- Fills the 250 mm between two doors of a generator enclosure and carries the emergency stop.
- Datum: lower left outer corner; x across, y inward, z up. A gutter's underside lies at z 1,861.
- Both edges: sills, headers and two inner cleats, M8 at y 20, z 55, 1,600 and 1,800.
- Door openings run from z 110 to 1,520. Their push-on seals grip an edge 1.5 thick that lies at y 40 and reaches 20 into the opening. Each door's latch catches behind the same edge.
- Stop button's cup: centre x 125, z 1,140; body 80 in diameter, rim 112, four M4 on a circle of 98.
- Wind pulls the foot outward with 0.8 kN.
- Outdoors; 200 a year.

The post is mostly two door jambs back to back. I fold it from 1.5 mm DC01, since that is exactly what the seals grip, and powder coat it.

It is a tray 250 wide and 1,861 high. Between z 110 and 1,520 each side flange deepens to 40 and turns outward by 20. These lips take the seals and give the latches something to catch. Above and below them the flanges stay at 37, where sills and headers bolt on.

The top has a flange; the foot has none, because the cleats hold it through the sides. Wind puts 0.4 kN on each of the two M8 bolts there, 400 / (8 × 1.5) = 33 MPa of bearing pressure in the sheet.

An 82 hole clears the cup's body, with four 4.5 holes for its screws.

The model, in build123d:

```python
"""Near post."""

import math
from build123d import *

CLEAR = {4: 4.5, 5: 5.5, 6: 6.6, 8: 9, 10: 11, 12: 13.5, 16: 17.5}
DECK = 400  # top of the skid, foot of the canopy
POST_W = 250
SILL_H, BAY_H, POST_H = 110, 1410, 1865
SKIN, SKIN_BEND = 1.5, 2.5  # sheet and inner bend radius
FLANGE = 37
FOOT_FLANGE = 100
REBATE, LIP = 40, 20  # depth and width of the lip that carries a door seal
BOLT_IN = 20
SILL_BOLT_Z = (SILL_H / 2,)
HEADER_BOLT_Z = (1600, 1800)
JAMB_Z = SILL_BOLT_Z + HEADER_BOLT_Z
STOP_Z = 1540
STOP_CUP = 80
STOP_SCREWS = 98
SPREADER_T = 4
PLANES = {"X": Plane.YZ, "Y": Plane.XZ, "Z": Plane.XY}
RIGHT, FAR, UP = Vector(1, 0, 0), Vector(0, 1, 0), Vector(0, 0, 1)
WAYS = {"X": RIGHT, "Y": FAR, "Z": UP}
CUT = Mode.SUBTRACT


def polar(radius, angle):
    return radius * math.cos(math.radians(angle)), radius * math.sin(math.radians(angle))


def bolt_circle(d, count, start=None, centre=(0, 0)):
    """Evenly spaced places, astride the centre lines unless a start angle is given."""
    first = 180 / count if start is None else start
    return [(centre[0] + u, centre[1] + v) for u, v in (polar(d / 2, first + 360 * k / count) for k in range(count))]


def rounded_path(points, radii, closed):
    """Lines through the points, with an arc of the given radius at each corner."""
    corners = []
    for k, (here, radius) in enumerate(zip(points, radii)):
        if not radius:
            corners.append((here,))
            continue
        back, ahead = (points[k - 1] - here).normalized(), (points[(k + 1) % len(points)] - here).normalized()
        half = math.acos(back.dot(ahead)) / 2
        crown = here + (back + ahead).normalized() * (radius / math.sin(half) - radius)
        corners.append((here + back * radius / math.tan(half), crown, here + ahead * radius / math.tan(half)))
    edges = []
    for corner, following in zip(corners, corners[1:] + [corners[0] if closed else corners[-1]]):
        if len(corner) == 3:
            edges.append(Edge.make_three_point_arc(*corner))
        if (following[0] - corner[-1]).length > 1e-6:
            edges.append(Edge.make_line(corner[-1], following[0]))
    return Wire(edges)


def outline(points):
    """A sketch with corners (u, v) or (u, v, radius)."""
    return Face(rounded_path([Vector(*p[:2]) for p in points], [p[2] if len(p) > 2 else 0 for p in points], True))


def disc(d, bore=0):
    return Face(Wire.make_circle(d / 2), [Wire.make_circle(bore / 2)] if bore else [])


def pattern(sketch, places):
    return [Pos(*place) * sketch for place in places]


def pad(axis, sketches, start, end, mode=Mode.ADD):
    """Extrudes one sketch or several along an axis, from start to end."""
    place = Pos(WAYS[axis] * start) * PLANES[axis].location
    faces = [place * sketch for sketch in (sketches if isinstance(sketches, list) else [sketches])]
    extrude(faces, amount=abs(end - start), dir=WAYS[axis] * math.copysign(1, end - start), mode=mode)


def pocket(axis, sketches, start, end):
    pad(axis, sketches, start, end, CUT)


def drill(axis, places, d, start, end):
    pocket(axis, pattern(disc(d), places), start, end)


def folded_section(line, t, radius):
    """The section of a folded sheet: its metal lies left of the line, and each corner is a bend."""
    points = [Vector(*p) for p in line]
    ways = [(b - a).normalized() for a, b in zip(points, points[1:])]
    face, back = [], []
    for point, before, after in zip(points, [ways[0], *ways], [*ways, ways[-1]]):
        behind = point + UP.cross(before + after) * t / (1 + before.dot(after))
        bend = before.cross(after).Z
        radii = (0, 0) if abs(bend) < 1e-9 else (radius + t, radius) if bend > 0 else (radius, radius + t)
        face.append((point.X, point.Y, radii[0]))
        back.append((behind.X, behind.Y, radii[1]))
    return outline(face + back[::-1])


def fold(axis, line, start, end, t=SKIN, radius=None):
    """Sheet folded about an axis. Two folds that share a face make a tray with open corners."""
    pad(axis, folded_section(line, t, radius or (SKIN_BEND if t == SKIN else t)), start, end)


BEND = SKIN_BEND + SKIN  # outer radius: flanges stop this far short of a corner


def wall_tray(width, height, top=FLANGE, bottom=FOOT_FLANGE):  # the corners are welded shut and ground before coating
    fold("Z", [(0, FLANGE), (0, 0), (width, 0), (width, FLANGE)], BEND if bottom else 0, height - BEND)
    fold("X", [(top, height), (0, height), (0, 0), *([(bottom, 0)] if bottom else [])], BEND, width - BEND)


def jamb_lip(x, way):
    """The lip for a door seal on the upright flange at x, reaching into the opening."""
    fold("Z", [(x, BEND), (x, REBATE), (x + way * LIP, REBATE)][::way], SILL_H, SILL_H + BAY_H)


def seam_holes(x, heights):
    drill("X", [(BOLT_IN, z) for z in heights], CLEAR[8], x - SKIN, x + SKIN)


def make_far_post():
    with BuildPart() as post:
        wall_tray(POST_W, POST_H - SPREADER_T, bottom=0)
        for x, way in ((0, -1), (POST_W, 1)):
            jamb_lip(x, way)
            seam_holes(x, JAMB_Z)
    return post.part


button = (POST_W / 2, STOP_Z - DECK)
with BuildPart() as post:
    add(make_far_post())
    drill("Y", [button], STOP_CUP + 2, 0, SKIN)
    drill("Y", bolt_circle(STOP_SCREWS, 4, centre=button), CLEAR[4], 0, SKIN)

result = post.part
```
